The shelf carries a 1.25 kg gear motor and keeps its pinion 54 mm from the cam shaft, whose axis on the base's top face is the datum: the output shaft is at x = −54, y = 0, and the gearhead, 61 mm square about x = −64, sits at height 70.5 with a 24 mm pilot round the shaft and four M4 screws on a 49.5 mm square. Supports at height 51 are a wall (x −111 to −96, y −44 to 70), which locates it, and a post (x −78 to −64, y 68 to 101); a 45 mm column turns on the datum, and another wall fills x −40 to −16 behind y = 32.5. A vacuum manifold and a switch plate stand on its top left of x = −100, a sensor bracket hangs at y = −50 and a cable tower stands at y = 101; the teeth push with 154 N, the air is clean, and 60 a year are needed.

Everything here serves the 54 mm between pinion and cam shaft. The shelf is milled from 6061 plate and anodised. The 24 mm bore for the gearhead's pilot is cut in the same set-up as the holes for two 4 mm dowels, so the pinion's place does not depend on screws.

- **Thickness:** 19.5 mm fills the height from the supports at 51 to the gearhead at 70.5, so no packing is needed. It also keeps the shelf stiff where the shaft stands 42 mm out from the wall.
- **Dowels:** one hole is round and the other a slot pointing at it, so their distance is free.
- **Outline:** the right edge, at x = −32, clears the column by 9.5 mm. Behind y = 31 the edge steps back to x = −41, 1 mm from the neighbouring wall. The 3 mm radius in the step's corner passes that wall's corner by 0.5 mm; a 4 mm radius would pass it by only 0.1 mm, too little to count on.
- **Fixing:** three M5 screws hold the shelf, with heads sunk 8.5 mm. Tapped holes in the top and in the front and rear edges take the attached parts.

The model, in CadQuery:

```python
"""Motor shelf. The cam shaft's axis, the brief's datum, is at x = -100 here; y and z are the brief's."""

import cadquery as cq

UP, DOWN, BACK, FRONT = (0, 0, 1), (0, 0, -1), (0, 1, 0), (0, -1, 0)
PITCH = {3: 0.5, 4: 0.7, 5: 0.8}
CLEARANCE = {5: 5.5}
COUNTERBORE = {5: 9.5}
LOCATE = 0.01
LEAD_IN = 0.5
COLUMN_X, MOTOR_X = -100, -164
SHELF_Z = (51, 70.5)
SHELF_FRONT = -50
SHELF_OUTLINE = [(-214, SHELF_FRONT), (-155, SHELF_FRONT), (-132, -27), (-132, 31), (-141, 31), (-141, 68), (-164, 101), (-178, 101), (-214, 70)]
SHELF_SCREW_D = 5
SHELF_SCREW_SUNK = 8.5
SHELF_SCREW_SEATS = [(-203.5, -37), (-203.5, 51), (-171, 78)]
# Screws to tap for: diameter, length, way, seats
TIE_SCREW = (4, 8, DOWN, [(-204, -25, SHELF_Z[1])])
TOWER_BACK = 116
TOWER_SCREW = (5, 20, FRONT, [(-171, TOWER_BACK - 5.5, 58)])
DOWEL_D, DOWEL_LENGTH = 4, 12
SHELF_DOWEL_SEATS = [(-203.5, y, SHELF_Z[0] - 7) for y in (-12, 26)]
DOWEL_SLOT = 1  # a dowel's slot is so much longer than it is wide
GEARHEAD_HIGH = 41
MOTOR_FLANGE = 3
MOTOR_HOLES = 49.5
GEARHEAD_PILOT = 24
MOTOR_SCREWS = (4, 50, DOWN, [(MOTOR_X + i * MOTOR_HOLES / 2, j * MOTOR_HOLES / 2, SHELF_Z[1] + GEARHEAD_HIGH + MOTOR_FLANGE) for i in (-1, 1) for j in (-1, 1)])
MODULE = 1
PINION_TEETH = 30
GEAR_TEETH = 78
PINION_X = COLUMN_X - MODULE * (PINION_TEETH + GEAR_TEETH) / 2
MANIFOLD_SCREWS = (3, 40, DOWN, [(-207.2, y, 104.5) for y in (-0.5, 12.5)])
SWITCH_PLATE_TOP = 78.5
SWITCH_PLATE_SCREWS = (4, 16, DOWN, [(-207, y, SWITCH_PLATE_TOP) for y in (39, 63)])
BRACKET_THICK = 2
DWELL_BRACKET_SCREWS = (3, 8, BACK, [(x, SHELF_FRONT - BRACKET_THICK, 57.5) for x in (-178, -161)])
CLIP_WALL = 1
CLIP_SCREW = (3, 6, DOWN, [(-185.5, 48, SHELF_Z[1] + 2 * CLIP_WALL)])


def drill(body, starts, way, d, depth):
    for start in starts:
        body = body.cut(cq.Workplane(cq.Plane(origin=start, normal=way)).circle(d / 2).extrude(depth))
    return body


def tap(body, *sets):
    """Tapped holes: the thread runs 1.5 pitches past the screw's tip, and the drill 3 more."""
    for d, length, way, seats in sets:
        body = drill(body, seats, way, d, length + 1.5 * PITCH[d])
        body = drill(body, seats, way, d - PITCH[d], length + 4.5 * PITCH[d])
    return body


def ream(body, seat, d, length):
    """Reamed holes H7, 1 longer than the dowel at each end; the drill goes 1.5 further."""
    x, y, z = seat
    for width, past in ((d, 1), (d - 0.2, 2.5)):
        body = drill(body, [(x, y, z - past)], UP, width, length + 2 * past)
    return body


def dowel_slot(body, seat, d, length, past=1):
    """A slot that points at the seat which locates the piece: its dowel keeps the piece from turning, and their distance is free."""
    x, y, z = seat
    width = d + LOCATE
    slot = cq.Workplane("XY", origin=(x, y, z - past)).slot2D(DOWEL_SLOT + width, width, 90).extrude(length + 2 * past)
    return body.cut(slot)


p = (
    cq.Workplane("XY", origin=(0, 0, SHELF_Z[0]))
    .polyline(SHELF_OUTLINE)
    .close()
    .extrude(SHELF_Z[1] - SHELF_Z[0])
    .edges("|Z")
    .edges(cq.selectors.NearestToPointSelector((-141, 31, sum(SHELF_Z) / 2)))
    .fillet(3)  # passes the neighbouring wall's corner by 0.5
)

# A bore that fits, with a lead-in at its mouth.
p = (
    p.faces(">Z")
    .workplane(origin=(PINION_X, 0, SHELF_Z[1]))
    .cskHole(GEARHEAD_PILOT, GEARHEAD_PILOT + 2 * LEAD_IN, 90)
)

# Clearance holes, with their counterbores.
p = (
    p.faces(">Z")
    .workplane(origin=(0, 0, SHELF_Z[1]))
    .pushPoints(SHELF_SCREW_SEATS)
    .cboreHole(CLEARANCE[SHELF_SCREW_D], COUNTERBORE[SHELF_SCREW_D], SHELF_SCREW_SUNK)
)

p = tap(p, MOTOR_SCREWS, MANIFOLD_SCREWS, SWITCH_PLATE_SCREWS, DWELL_BRACKET_SCREWS, TIE_SCREW, TOWER_SCREW, CLIP_SCREW)

# The seats of a piece that is set down on two dowels.
p = ream(p, SHELF_DOWEL_SEATS[0], DOWEL_D, DOWEL_LENGTH)
p = dowel_slot(p, SHELF_DOWEL_SEATS[1], DOWEL_D, DOWEL_LENGTH)

result = p
```
